A slit hub is closed on a motor shaft by a collar, and friction alone carries the torque. Heights count from the motor's face.

- Hub sleeve: 23.96 diameter, 5 to 19, ending at a larger step; four fingers with 1.5 slits.
- Motor shaft inside: 19, or 16 with a bush.
- Torque to hold: 23 Nm rated, 46 Nm peak.
- Tightened from one side with a 5 mm hexagon key. The key's port has its axis at height 12, 16.5 off the shaft's axis.
- When slack, the collar must keep its height and its angle to the slits; the hub has a 3.4 hole at 12, opposite the port's side of the shaft.
- Room: 56 bore all round; the motor's pilot ends at 3.
- Turns at up to 5,000 rpm, so it needs balance.
- 2,000 a year.

Friction on the 16 mm shaft decides the screw. A class 12.9 M6 at 14 Nm pulls with 14 / (0.2 x 6 mm) = 11.7 kN. The collar hinges opposite its slit, which about doubles the force at the shaft. At a friction of 0.12 that holds 2 x 0.12 x 23 kN x 8 mm = 44 Nm, 2 Nm short of the peak. The screw must therefore be tightened to 16 Nm, which class 12.9 bears: it then pulls with 13.3 kN, and the clamp holds 51 Nm. That is still barely above the peak, so it must be tested.

The collar is 48 mm across and 14 mm wide, the length of the sleeve. The screw's axis meets the port, and a pocket seats its head. The head's corner sweeps about 53 mm, inside the 56 mm room. Its clearance hole leaves 1.2 mm to the bore.

An M3 hole opposite the slit takes a keeper screw whose tip stands in the hub. A flat on that side balances slit and pocket.

42CrMo4 is turned from bar, milled and drilled while still a closed ring, then slit and blackened.

The part in build123d (millimetres):

```python
"""Clamp collar, centred on the origin, which stands at height 12 above the motor's face."""

from build123d import *

EDGE = 0.5
HUB_SLEEVE_D = 24
SLIT_W = 1.5
COLLAR_D = 48
COLLAR_W = 14
CLAMP = 6
CLAMP_CLEAR = 6.6
CLAMP_X = 16.5
CLAMP_SEAT = 10
CLAMP_POCKET_D = 10.5
KEEPER = 3
KEEPER_SEAT = 18
KEEPER_POCKET_D = 6
BALANCE_AT, BALANCE_ANGLE = 21.7, 185  # a flat that balances slit and pocket


def round_step(d, z0, z1, mode=Mode.ADD):
    """A turned diameter between two heights."""
    with Locations((0, 0, (z0 + z1) / 2)):
        Cylinder(d / 2, z1 - z0, mode=mode)


def bore(d, z0, z1):
    round_step(d, z0, z1, Mode.SUBTRACT)


with BuildPart() as collar:
    Cylinder(COLLAR_D / 2, COLLAR_W)
    Hole(HUB_SLEEVE_D / 2)
    chamfer(collar.edges().filter_by(GeomType.CIRCLE), EDGE)
    Box(COLLAR_D, SLIT_W, COLLAR_W, align=(Align.MIN, Align.CENTER, Align.CENTER), mode=Mode.SUBTRACT)
    with PolarLocations(BALANCE_AT, 1, BALANCE_ANGLE):
        Box(COLLAR_D, COLLAR_D, COLLAR_W, align=(Align.MIN, Align.CENTER, Align.CENTER), mode=Mode.SUBTRACT)
    with Locations(Location((CLAMP_X, 0, 0), (-90, 0, 0))):
        bore(CLAMP_POCKET_D, CLAMP_SEAT, COLLAR_D / 2)
        bore(CLAMP_CLEAR, 0, CLAMP_SEAT)
        bore(CLAMP, -COLLAR_D / 2, 0)
    with Locations(Rot(0, -90, 0)):
        bore(KEEPER_POCKET_D, KEEPER_SEAT, COLLAR_D / 2)
        bore(KEEPER, 0, KEEPER_SEAT)

result = collar.part
```
